Two small servos move a drone's elevators from inside its tail cone, and this part holds both upright on the centre plane. Taking the elevators' hinge line as datum, the output shafts lie at its height, 153 and 111 mm ahead, facing opposite sides. Each servo body is 23 x 12 with its middle 5.5 ahead of its output, and its ears have screw holes 28 apart. Its lead, 2.8 thick, comes out of the middle of its front end, 12 from the ears on the side away from the output. The part stands on a removable belly cover, 3 mm thick, whose inner face is 39 below the datum at 178 ahead and rises at 8° toward the tail. The foam roof is 16 above the datum. Each pushrod pulls or pushes with up to 27 N, fore and aft. Quantity: 400 a year.

Both rods pull parallel to the centre plane, so one flat plate in that plane takes most of their load edgewise, where it is stiffest. I cut it by laser from 3 mm plywood.

Two openings, 23.2 mm wide and open at the top, take the servos from above, with their ears on opposite faces and 18.8 mm of wood between the openings for the inner ear screws. The 2.2 mm screw holes are drilled after the laser cut, and M2 screws with nuts clamp the ears.

Closed openings wouldn't let the servos in: the 2.8 mm lead at the front end would have to pass too, with only 0.2 mm to spare. A notch for it would break into the screw hole, 1.3 mm away. So both openings run out through the top edge at their full width, and the servos slide in from above with their leads clear of the wood. Even if one of the 7.5 mm end posts took the whole 27 N at its screw, 6 mm above its root, that would bend it with only 6 MPa.

The foot follows the cover's 8° slope. Two 16 mm tabs, 3 mm deep, enter slots in the cover and end flush outside. They set the plate's place along the cover, and so the rods' length, while the glue dries.

The top edge is 9 mm above the datum, which leaves 7 under the roof and 7.9 of wood over the screw holes. A 46 x 12 slot lies below the servos. The 6.9 mm strip over it carries the post between them: half of each rod's pull, together 27 N at 9.6 mm above the strip's middle, bends it with 11 MPa, still well within plywood's strength.

The model, in build123d:

```python
"""Servo plate. It stands on the belly cover by two tabs. cut: as it leaves the laser, before the screw holes are drilled.
x runs forward and y up; the elevators' hinge line lies at x = -853, y = 93."""

from build123d import *

CUT = Mode.SUBTRACT
SIDES = (1, -1)  # ear screws ahead of and behind a servo's middle
TAIL_Z = 93
SERVO_12 = (23, 12, 5.5, 16, 5, 9.5, 10, 28)
TAIL_SERVO_Y = {1: -700, -1: -742}
KEEL_THICK = 3
PLY = 3
TRAY = Pos(0, -660, 49) * Rot(X=-8)
TRAY_PLATE = (-16, -97)
TRAY_TOP = 102
TRAY_TABS = ((-24, -40), (-73, -89))


def spot(place, x=0, y=0, z=0):
    return tuple(round(v, 3) for v in (place * Pos(x, y, z)).position)


def servo_plate_holes():
    _, _, offset, *_, pitch = SERVO_12
    return [(y + offset + s * pitch / 2, TAIL_Z) for y in TAIL_SERVO_Y.values() for s in SIDES]


cut = False

length, wide, offset, *_ = SERVO_12
tabs = [corner for front, rear in TRAY_TABS for corner in ((front, PLY), (front, 0), (rear, 0), (rear, PLY))]
foot = [spot(TRAY, 0, y, z)[1:] for y, z in ((TRAY_PLATE[0], PLY), *tabs, (TRAY_PLATE[1], PLY))]
with BuildPart() as plate:
    with BuildSketch():
        Polygon(*foot[::-1], (foot[0][0], TRAY_TOP), (foot[-1][0], TRAY_TOP), align=None)
        with Locations(*((y + offset, TAIL_Z - (wide + 0.3) / 2) for y in TAIL_SERVO_Y.values())):
            Rectangle(length + 0.2, 2 * wide, align=(Align.CENTER, Align.MIN), mode=CUT)  # out through the top edge: a servo's lead can't pass a closed opening
        with Locations((-708, 74)):
            RectangleRounded(46, 12, 5, mode=CUT)
        if not cut:
            with Locations(*servo_plate_holes()):
                Circle(1.1, mode=CUT)
    extrude(amount=KEEL_THICK)

result = plate.part
```
